- Closes a robotic mower's watertight tub from below, carries the cutter motor and shields the cutting disc.
- Datum: ground under the drive axle's middle; x forward, z up; mm.
- Tub rim at z 60, corners (122, ±20), (66, ±84), (−98, ±84), (−222, ±62), radius 16. Round it runs a groove 4.4 wide and 5 deep with a 4 mm sponge cord, to be squeezed about 30 %.
- 4.2 mm screws: (116, ±48), (58, ±98), (−52, ±98), (−135, ±91), (−200, ±79), (−236, ±42).
- Motor above, axis x −65, face z 112: pilot 14, three M3 on a 34 circle, 10 mm shaft with a 10 × 19 × 7 seal; 0.12 N m, case up to 75 °C.
- Disc below: 126 across, rim up to z 57, sleeve 42 across up to z 105. Blade tips sweep 160 at z 20 to 50. Fingers must reach round the rim.
- Snap-in breather: 12 mm hole, 2.8 mm wall.
- Wet clippings; 100,000 yearly.

The disc's tall sleeve and the motor's height decide the shape. A 3 mm plate closes the rim, and from it a tower rises to the motor's face at z 112. Inside the tower a well about 48 mm across takes the sleeve with roughly 3 mm to spare. The well's collar reaches down to z 59, so clippings have to turn a corner to reach the shaft seal above.

Round the tower lies a dish of 75 mm radius with its roof at z 69. That leaves about 12 mm round and above the disc's rim for fingers. A guard of 86 mm radius hangs to z 36 at the front and sides, 6 mm outside the blade tips. At heights of 20 and 35 mm the blades run below its edge.

The tongue on the rim is 2.8 wide and 2.25 high, which leaves the cord 2.75 mm. Crossed ribs brace the tower. It is injection moulded in ASA for weather. The nose ahead of the disc is hollow, and its core leaves upward. So the curved wall behind the guard leans by 1°, from a radius of 88.6 mm at the plate's top to 88.9 mm at the hollow's floor, and is about 3 mm thick all the way. Leaning the other way, it would hold the core with an undercut of 0.27 mm over 15 mm of depth. ASA softens if the motor overheats, so this seat relies on the 75 °C limit.

CAD program (CadQuery, mm):

```python
"""Lower chassis. The lid under the tub: a round recess for the disc, a guard round it, and a tower for the cutter motor."""

import math
import cadquery as cq

DISC_X = -65
WALL = 3
DRAFT = 1
TUB = ((122, 20), (66, 84), (-98, 84), (-222, 62))  # half outline of the wall at the rim
TUB_CORNER = 16
RIM_Z = 60
CHANNEL_WIDTH = 4.4
CHANNEL_LIP = 2
TONGUE_WIDTH = 2.8
TONGUE_HEIGHT = 2.25
EARS = ((116, 48), (58, 98), (-52, 98), (-135, 91), (-200, 79), (-236, 42))
EAR_D = 18
PLATFORM_Z, RECESS_R, GUARD_Z = 42, 86, 36
DISH_R, DISH_Z, COLLAR_Z = 75, 69, 59  # at its highest the disc has 12.5 of room round and above its rim, for the fingers that set it
VENT_X, VENT_D, PITS = 98, 12, ((66, 52),)
WELL_D, CUTTER_Z = 48, 112  # CUTTER_Z: the cutter motor's face
CUTTER_PILOT = 14
CUTTER_PCD = 34
CUTTER_SEAL = (10, 19, 7)
SCREW_42 = (3.3, 4.6, 9)


def lean(height, draft=DRAFT):
    return abs(height) * math.tan(math.radians(draft))


def polar(radius, angle):
    return radius * math.cos(math.radians(angle)), radius * math.sin(math.radians(angle))


def paired(places):
    """Each place on the left side, and its twin on the right."""
    return [(x, side * y, *rest) for x, y, *rest in places for side in (1, -1)]


def post(at, d, length, draft=DRAFT):
    """A round boss or core pin, d across at its start, that narrows by its draft (widens, if that is negative)."""
    if draft:
        solid = cq.Solid.makeCone(d / 2, d / 2 - lean(length, draft), length, cq.Vector(*at), cq.Vector(0, 0, 1))
    else:
        solid = cq.Solid.makeCylinder(d / 2, length, cq.Vector(*at), cq.Vector(0, 0, 1))
    return cq.Workplane(obj=solid)


def pad(x, y, length, width, z0, z1, draft=DRAFT, turn=0):
    """A rib or block, length x width at z0, that narrows toward z1."""
    return cq.Workplane(origin=(x, y, z0)).transformed(rotate=(0, 0, turn)).rect(length, width).extrude(z1 - z0, taper=draft)


def turned(profile):
    """A ring or round body about the disc's axis, from its profile (radius, z)."""
    return cq.Workplane("XZ", origin=(DISC_X, 0, 0)).polyline(profile).close().revolve(360, (0, 0, 0), (0, 1, 0))


def across(*points, reach=250):
    """A side profile through points (x, z), drawn right across the mower."""
    return cq.Workplane("XZ").polyline(points).close().extrude(reach, both=True)


def tub_corners():
    """The chassis wall's outline at the rim, with sharp corners."""
    points = list(TUB) + [(x, -y) for x, y in TUB[::-1]]
    return cq.Wire.makePolygon([cq.Vector(x, y, 0) for x, y in points], close=True)


def tub(offset, z0, z1, draft=DRAFT):
    """The chassis wall's outline, grown by offset and raised from z0 to z1, narrowing by its draft."""
    sharp = tub_corners()
    outline = sharp.fillet2D(TUB_CORNER, sharp.Vertices()).offset2D(offset)[0]
    outline = outline.translate(cq.Vector(0, 0, z0))
    return cq.Workplane(obj=cq.Solid.extrudeLinear(outline, [], cq.Vector(0, 0, z1 - z0), draft))


def tub_root(tip):
    """The point of the chassis wall's outline that is nearest to tip."""
    # The outline runs at TUB_CORNER round a smaller polygon, which holds the centres of its corners
    feet = []
    for edge in tub_corners().offset2D(-TUB_CORNER, "intersection")[0].Edges():
        start, run = edge.startPoint(), edge.endPoint() - edge.startPoint()
        along = (tip - start).dot(run) / run.dot(run)
        feet.append(start + run * min(max(along, 0), 1))
    foot = min(feet, key=lambda point: (tip - point).Length)
    return foot + (tip - foot).normalized() * TUB_CORNER


def ear(x, y, d, z0, z1):
    """A round-ended lug from the chassis wall out to x, y."""
    tip = cq.Vector(x, y, 0)
    root = tub_root(tip)
    way = tip - root
    length = way.Length + d / 2 + 1
    middle = root + way.normalized() * (length / 2 - 1)
    outline = cq.Sketch().rect(length, d).vertices(">X").fillet(d / 2 - 0.5)
    plane = cq.Plane(origin=(middle.x, middle.y, z0), xDir=(way.x, way.y, 0), normal=(0, 0, 1))
    return cq.Workplane(plane).placeSketch(outline).extrude(z1 - z0, taper=0.6)


def platform(depth):
    """The lower chassis' nose, ahead of the disc's round recess, as a full solid."""
    form = tub(-3 - depth, RIM_Z + depth - 1, PLATFORM_Z + depth, 6)
    # Inside, the round wall behind the guard narrows upward, so that the core can leave
    form = form.cut(post((DISC_X, 0, RIM_Z - 35), 2 * (RECESS_R + 0.4 + depth), 40, 1 if depth else 0))
    form = form.cut(across((5 + depth, 70), (12 + depth, 30), (-300, 30), (-300, 70)))
    form = form.cut(post((VENT_X - 3, 0, PLATFORM_Z - 1), 30 + 2 * depth, 7 + depth, 12))
    for x, y in paired(PITS):
        form = form.cut(post((x - 6, y - math.copysign(3, y), PLATFORM_Z - 1), 19 + 2 * depth, 7 + depth, 12))
    return form


def cutter_screws():
    return [polar(CUTTER_PCD / 2, turn) for turn in (0, 120, 240)]


floor, well = RIM_Z - WALL, WELL_D / 2
_, seal_d, seal_w = CUTTER_SEAL
seal_top, ceiling = CUTTER_Z - 2, CUTTER_Z - WALL
middle = CHANNEL_WIDTH / 2
tongue = tub(middle + TONGUE_WIDTH / 2, RIM_Z, RIM_Z + TONGUE_HEIGHT, 3).cut(
    tub(middle - TONGUE_WIDTH / 2 + 0.1, RIM_Z + TONGUE_HEIGHT, RIM_Z, 3)
)
guard = turned(
    [(RECESS_R - 0.5, floor + 1), (RECESS_R + 2.3, floor + 1), (RECESS_R + 1.9, GUARD_Z), (RECESS_R, GUARD_Z)]
).cut(across((-128, 60), (-112, 30), (-300, 30), (-300, 60)))

lid = tub(CHANNEL_WIDTH + CHANNEL_LIP, RIM_Z, floor)
for x, y in paired(EARS):
    lid = lid.union(ear(x, y, EAR_D, RIM_Z, floor))
lid = lid.union(tongue).union(platform(0)).union(guard)
lid = lid.union(post((DISC_X, 0, RIM_Z), 2 * (DISH_R + WALL + 0.6), DISH_Z + WALL - RIM_Z, draft=5))

# Ribs inside, and the motor tower
for x, width in ((-120, 140), (-160, 126), (-195, 114)):
    lid = lid.union(pad(x, 0, 2, width, RIM_Z - 1, RIM_Z + 8))
for y in (-44, 44):
    lid = lid.union(pad(-110, y, 200, 2, RIM_Z - 1, RIM_Z + 8))
for turn in (45, -45):
    lid = lid.union(pad(DISC_X, 0, 74, 2.2, RIM_Z - 1, RIM_Z + 28, turn=turn))
lid = lid.union(
    turned([(0, DISH_Z), (well + 2.8, DISH_Z), (well + 2.8, DISH_Z + WALL), (well + 2, CUTTER_Z), (0, CUTTER_Z)])
)

# Hollows: behind the platform; the dish for the disc, with a collar round the well for the disc's sleeve; the seal's seat and the motor's pilot
lid = lid.cut(platform(2.8))
lid = lid.cut(
    turned(
        [
            (0, floor),
            (DISH_R + 1, floor),
            (DISH_R, DISH_Z),
            (well + 2.8, DISH_Z),
            (well + 2.5, COLLAR_Z),
            (well + 0.2, COLLAR_Z),
            (well - 0.7, ceiling),
            (seal_d / 2 + 2.6, ceiling),
            (seal_d / 2 + 2.4, seal_top - seal_w - 0.4),
            (seal_d / 2 + 0.4, seal_top - seal_w - 0.4),
            (seal_d / 2, seal_top - seal_w),
            (seal_d / 2, seal_top),
            (CUTTER_PILOT / 2 + 0.05, seal_top),
            (CUTTER_PILOT / 2 + 0.05, CUTTER_Z),
            (0, CUTTER_Z),
        ]
    )
)
for x, y in cutter_screws():
    lid = lid.cut(post((DISC_X + x, y, ceiling), 3.4, WALL))
for x, y in paired(EARS):
    lid = lid.cut(post((x, y, floor), SCREW_42[1], WALL))
lid = lid.cut(post((VENT_X - 3, 0, PLATFORM_Z + 6), VENT_D, 2.8, draft=0))

result = lid
```
